A scroll pump's moving scroll must travel round a 5 mm circle without turning. Three linkages, 66 mm from the centre, hold it to that and set its distance from the frame's face, the datum here.

- Frame bearing: 8x22x11 mm, flush with the face, from -11 to 0 mm. The linkage slides in with the scroll, then an M5 screw and washer hold it from behind.
- Scroll bearing: 8x22x11 mm, from 7 to 18 mm, 5 mm off the frame bearing's axis. The linkage stays in it when the scroll is lifted out.
- Shim: 8x12 mm ring, nominally 0.5 mm thick, on the frame bearing. Changing it adjusts the scroll's distance.
- Only the bearings' inner rings, about 12.5 mm across, may be touched.
- Load: with the motor's full 1.65 N·m on one linkage, 1.65 / 0.066 = 25 N sideways, plus the scroll's thrust.
- 1,450 rpm, in vacuum.
- 1,500 a year.

Each linkage is a small crank: two 8 mm pins, 5 mm apart, on a disc. The throw has to match the scroll's own 5 mm, or the three would bind.

The scroll's pin is 0.005 mm tight, so it stays there. The frame's is 0.008 mm loose, so all three enter together. It ends 0.5 mm short of the bearing's far side. The washer therefore pulls on the inner ring and clamps ring, shim and crank together.

The 22 mm disc just holds the offset pin's shoulder. It stays 1 mm from frame and scroll. Shoulders 11 mm across, and the shim, bridge those gaps and press only on the inner rings.

The M5 thread leaves 1.5 mm of wall in the frame's pin, where the 25 N alone gives 25 x 18 / 42.6 = about 11 MPa.

It is turned from 42CrMo4 bar, with the second pin in offset jaws. Both pins are ground, and the rest is nickel plated.

CAD program (CadQuery, mm):

```python
"""Idler crank."""

import cadquery as cq

PITCH = {3: 0.5, 4: 0.7, 5: 0.8, 6: 1, 8: 1.25}
TIGHT = 0.005
PUSH = 0.008
LEDGE = 58
THROW = 5
SHIM = 0.5
PLATE_BACK = 65
IDLER_W = 11


def rod(d, z0, z1, x=0):
    return cq.Workplane("XY", origin=(x, 0, z0)).circle(d / 2).extrude(z1 - z0)


def tapped(d, depth, z):
    thread = rod(d, z, z + depth)
    drill = rod(round(d - PITCH[d], 1), z, z + depth + 3 * PITCH[d])
    return thread.union(drill)


gap, end = PLATE_BACK - LEDGE, 0.5 - IDLER_W
crank = (
    rod(8 - PUSH, end, SHIM)
    .union(rod(11, SHIM, 1))
    .union(rod(22, 1, gap - 1))
    .union(rod(11, gap - 1, gap, THROW))
    .union(rod(8 + TIGHT, gap, gap + IDLER_W, THROW))
)
crank = crank.faces("<Z or >Z").edges().chamfer(0.5)
crank = crank.cut(tapped(5, 8, end))

result = crank
```
